Behind the rear lift motor of each boom on a drone that cruises at 16 to 18 m/s, the boom ends in a blunt box 25 mm wide and 22 mm high, and this part lets the air close behind it. It fits over a tenon 23.2 mm wide, 20.2 mm high and 8 mm long that stands out of the boom's end on the boom's axis, with the rim of a 50 mm motor 1 mm ahead of that end; aft of it there is free air, below a rotor some 70 mm above the axis. Its own weight at 3 g and handling knocks are the only loads, low mass counts because it hangs at the boom's tip, and 600 are wanted yearly for work in the sun.

A blunt end leaves a wake as wide as the boom and motor base, so the pod tapers over 52 mm, from 33 x 29 mm to a tip of 12 x 7 mm. The underside does most of the rising and the top stays nearly level, so the tip ends 7 to 14 mm above the boom's axis.

It is printed in ASA as a hollow shell with walls of about 1.4 mm. The first 8 mm is left solid round the tenon, with a socket 0.1 mm larger on each side, which gives the glue the tenon's full length.

It stands on the boom's face while it prints. The hollow ends 2 mm short of the tip, and over its last 8 mm it closes at about 45°, so it needs no support inside.

CAD program (FreeCAD, mm):

```python
"""Tail pod. x runs aft from the lift motor's axis, 26 mm ahead of the boom's end; z runs up from the boom's axis."""

import math

import FreeCAD as App
import Part
from FreeCAD import Vector

GLUE = 0.1
BOOM_W = 25
BOOM_H = 22
BOOM_WALL = 0.7
BOOM_PAST = 26
PRINT_FIT = 0.2
PRINT_WALL = 1.2
BLOCK_TENON = 8
TAIL_POD_ROOF = (50, 6, 8.2, 12.4)  # where its hollow closes
TAIL_POD = [(0, 33, -13, 16), (14, 33, -12, 17), (28, 30, -8, 17), (42, 23, -1, 16), (52, 12, 7, 14)]  # length, width, bottom, top


def block(xs, ys, zs):
    """A box between the given limits"""
    return Part.makeBox(xs[1] - xs[0], ys[1] - ys[0], zs[1] - zs[0], Vector(xs[0], ys[0], zs[0]))


def about(middle, size):
    return middle - size / 2, middle + size / 2


POD_FLOOR = BOOM_PAST + BLOCK_TENON + GLUE
BLOCK = (BOOM_W - 2 * BOOM_WALL - 2 * PRINT_FIT, BOOM_H - 2 * BOOM_WALL - 2 * PRINT_FIT)


def pod_socket():
    """Takes the tenon of the block that plugs the boom's end"""
    return block((BOOM_PAST, POD_FLOOR), *(about(0, v + 2 * GLUE) for v in BLOCK))


def pod_section(length, width, low, high, inset=0):
    x = BOOM_PAST + length
    r = min(0.45 * (high - low), 4 + length / 5) - inset
    m = r * (1 - math.sqrt(0.5))  # from a side to the middle of a corner's arc
    left, right = -width / 2 + inset, width / 2 - inset
    bottom, top = low + inset, high - inset

    def line(a, b):
        return Part.LineSegment(Vector(x, *a), Vector(x, *b)).toShape()

    def arc(a, b, c):
        return Part.Arc(Vector(x, *a), Vector(x, *b), Vector(x, *c)).toShape()

    return Part.Wire([
        line((left + r, bottom), (right - r, bottom)),
        arc((right - r, bottom), (right - m, bottom + m), (right, bottom + r)),
        line((right, bottom + r), (right, top - r)),
        arc((right, top - r), (right - m, top - m), (right - r, top)),
        line((right - r, top), (left + r, top)),
        arc((left + r, top), (left + m, top - m), (left, top - r)),
        line((left, top - r), (left, bottom + r)),
        arc((left, bottom + r), (left + m, bottom + m), (left + r, bottom)),
    ])


wall = PRINT_WALL + 2 * GLUE
pod = Part.makeLoft([pod_section(*row) for row in TAIL_POD], True, False, False, 8)
pod = pod.cut(pod_socket())
hollow = [pod_section(BLOCK_TENON, *TAIL_POD[1][1:], wall), *(pod_section(*row, wall) for row in TAIL_POD[1:-1]), pod_section(*TAIL_POD_ROOF)]
pod = pod.cut(Part.makeLoft(hollow, True, True))

result = pod
Part.show(result)
```
